Design the lid of a vented, round water tank. It carries a hand pump and a filler. The datum is the centre of its upper face; +Y points to the back.

- The tank wall is 210 mm outside, and its upper edge is turned in at a 2.4 mm radius.
- Carrying-strap legs pass on both sides at 106.5 mm from the centre, and close in below the lid 14 mm down.
- Pump axis at Y = 70. Its 52 mm gasket, 1.5 mm thick, must sit directly on a 5 mm stiffening plate that is soldered under the lid and carries the pump's loads. Three M5 screws pass through on an 80 mm circle, one of them towards the lid's centre.
- Filler at Y = −53, with a neck 66 mm outside, soldered in.
- The lid is in view, must take a polish and must not rust.
- 1,500 a year.

The stiffening plate takes the pump's loads, so the lid itself can be thin: 1.2 mm brass sheet, which polishes and solders well. I spin it as a shallow pan, since a drawing die would serve only 1,500 a year.

The pan is 212.7 mm across and 14 mm deep. That leaves 0.15 mm a side over the tank wall for solder, and the same to the strap's legs. The corner is 2.4 mm inside, so it settles on the wall's turned-in edge, which stops it at the right height.

The openings are cut after spinning, which would distort them. The pump's is 56 mm, 2 mm clear of the gasket all round, so the gasket seals on the thick plate and not on thin sheet. The pump's foot rests on the lid, whose 1.2 mm thus sets the gasket's squeeze: 0.3 mm, a fifth. The filler's is 66.1 mm, a 0.05 mm solder gap a side. The three screw holes are 5.5 mm.

CAD program (CadQuery, mm):

```python
"""Top, drawn upside down: its upper face lies at z = 0 and its rim points up; +Y is still the back."""

import cadquery as cq

THICK = 1.2
SOLDER = 0.05
CORNER = 3 * THICK
TANK_R = 105
SLIP = 0.15  # solder gap a side between the tank wall and the lid's rim
RIM_H = 14
RIM_R = TANK_R + SLIP + THICK
PUMP_Y, FILL_Y = 70, -53
COLLAR_WALL = 3
CAP_THREAD = 60
COLLAR_D = CAP_THREAD + 2 * COLLAR_WALL
PUMP_HOLE = 56
OPENINGS = {"pump": (PUMP_Y, PUMP_HOLE), "fill": (FILL_Y, COLLAR_D + 2 * SOLDER)}
BOLT_CIRCLE = 80
BOLT_COUNT = 3
BOLT_HOLE = 5.5


def pan(r, height):
    """A flanged disc, open upward."""
    return (
        cq.Workplane("XY")
        .circle(r)
        .extrude(height)
        .faces("<Z")
        .edges()
        .fillet(CORNER)
        .faces(">Z")
        .shell(-THICK)
    )


top = pan(RIM_R, RIM_H)
for y, d in OPENINGS.values():
    top = top.moveTo(0, y).circle(d / 2).cutBlind(RIM_H)

bolts = (
    cq.Workplane("XY", origin=(0, PUMP_Y, 0))
    .polarArray(BOLT_CIRCLE / 2, -90, 360, BOLT_COUNT)
    .circle(BOLT_HOLE / 2)
    .extrude(RIM_H)
)

result = top.cut(bolts)
```
